A moulded nylon propeller is held on its motor shaft by an M5 locknut. Something must spread the nut's force over the hub.

- The nut is 8 mm across flats and 6.2 mm high, and clamps with 2.5 kN.
- The hub's face is 18 mm across, with a 5.02 mm bore. Three arc recesses, each spanning 76° plus its round ends, lie between radii 4.3 and 6.3 mm.
- The M5 thread stands 8.8 mm above the hub, and 1 mm of it should show beyond the nut.
- It turns at up to 18,000 rpm outdoors and comes off at every propeller change.
- 1,200 a year.

Alone, the nut would press on about 35 mm² of nylon at some 70 MPa. A disc 13.6 mm across reaches past the recesses to the solid rim outside them. It bears on about 73 mm², which halves the pressure to 34 MPa.

The thickness follows from the thread: 8.8 - 6.2 - 1 = 1.6 mm. The 5.1 mm bore slips over the M5 thread and keeps the disc nearly central, which matters for balance. A 0.8 mm bevel takes the sharp upper edge away from fingers.

It is turned and parted from 6061-T6 bar, so bore and rim are concentric from one chucking.

The part in build123d (millimetres):

```python
"""Propeller washer."""

from build123d import *

PROP_WASHER_D, PROP_WASHER_BORE, PROP_WASHER_H, PROP_WASHER_BEVEL = 13.6, 5.1, 1.6, 0.8


def rounded(corners):
    """A flat outline through corners (x, y) or (x, y, radius)."""
    with BuildSketch() as outline:
        with BuildLine():
            FilletPolyline([c[:2] for c in corners], radius=[c[2] if len(c) == 3 else 0 for c in corners], close=True)
        make_face()
    return outline.sketch


def section(corners):
    """The half section (radius, height) of a round piece."""
    return Plane.XZ * rounded(corners)


r = PROP_WASHER_D / 2
with BuildPart() as washer:
    revolve(section([(PROP_WASHER_BORE / 2, 0), (r, 0), (r, PROP_WASHER_H - PROP_WASHER_BEVEL), (r - PROP_WASHER_BEVEL, PROP_WASHER_H), (PROP_WASHER_BORE / 2, PROP_WASHER_H)]), Axis.Z)

result = washer.part
```
